- A rover's side member is 1.5 mm 5052 sheet. At its tail the upright web turns outward into a tab, to which a truss bracket is screwed. This part keeps the tab from bending.
- Datum: the web's outer face and the tab's inner face, at the tab's middle height.
- Bend: 1.5 mm inside radius.
- Bracket screws: M4, 9 and 22 mm from the web, 20.5 mm above and below the middle. Their heads bear on this part.
- Tab: 28 mm wide, 53 mm high. The web is whole for 17 mm ahead of it.
- Load: 35 N m in the web's plane, with the rear axle hard on its roll stop.
- Four a year, in a dry, dusty body.

The load has to get from the web to screws that stand beside it. A flat plate would stiffen the tab but leave the bend to do the work, so I make an angle that lies in the bend and holds both faces.

35 N m over screw rows 41 mm apart is 850 N a row. If the screw nearest the web takes it all, 6 mm from the angle's root, the bending is 5.1 N m on 26.5 x 3 mm, about 130 MPa. 6061-T6 yields near 275.

The other leg is bonded to the web with toughened epoxy over about 15 x 53 mm. In-plane shear peaks near 5 MPa there, and no more screws have to go through the thin web. That face stays bare in anodising.

It is milled from bar, since a bend in 3 mm sheet would not sit in so tight a corner. The heel has a 2 mm radius, to clear the sheet's 1.5. A slot between the screws saves weight.

The model, in CadQuery:

```python
"""Backing plate.

x runs outward from the rover's middle plane, and the web's outer face is at x = 80.
y = 0 is the tab's middle height. z runs toward the tab, whose inner face is at z = 3.
"""

import cadquery as cq

CLEAR = {2.5: 2.9, 3: 3.4, 4: 4.5, 5: 5.5, 8: 9}
ARM_IN = 75
TAIL_WALL = 3
SIDE_FLOAT = 0.5
MEMBER_T = 1.5
MEMBER_Y = ARM_IN + TAIL_WALL + SIDE_FLOAT
BRACKET_BOLTS = [(y, z) for y in (89, 102) for z in (-29, 12)]
BACKING_LEG, BACKING_R, BACKING_BOND = 17, 2, 0.1  # the leg on the side member's web, the radius of its heel and root, and its bond line
BACKING, BACKING_T = (MEMBER_Y + MEMBER_T + BACKING_BOND, 108, -35, 18), 3
BACKING_WINDOW = (28, 16)

BRACKET_MID = (BRACKET_BOLTS[0][1] + BRACKET_BOLTS[1][1]) / 2

y0, y1, z0, z1 = BACKING
root, tip = y0 + BACKING_T, BACKING_T - BACKING_LEG
plate = (
    cq.Workplane("XZ")
    .polyline([(y0, BACKING_T), (y1, BACKING_T), (y1, 0), (root, 0), (root, tip), (y0, tip)])
    .close()
    .extrude((z1 - z0) / 2, both=True)
    .edges("|Y")
    .edges(cq.selectors.NearestToPointSelector((y0, 0, BACKING_T)))
    .fillet(BACKING_R)
    .edges("|Y")
    .edges(cq.selectors.NearestToPointSelector((root, 0, 0)))
    .fillet(BACKING_R)
    .edges("|Z and >X")
    .fillet(3)
)
plate = (
    plate.copyWorkplane(cq.Workplane("XY"))
    .pushPoints([((BRACKET_BOLTS[0][0] + BRACKET_BOLTS[-1][0]) / 2, 0)])
    .slot2D(*BACKING_WINDOW, 90)
    .cutBlind(BACKING_T)
)
plate = (
    plate.copyWorkplane(cq.Workplane("XY"))
    .pushPoints([(y, z - BRACKET_MID) for y, z in BRACKET_BOLTS])
    .circle(CLEAR[4] / 2)
    .cutBlind(BACKING_T)
)

result = plate
```
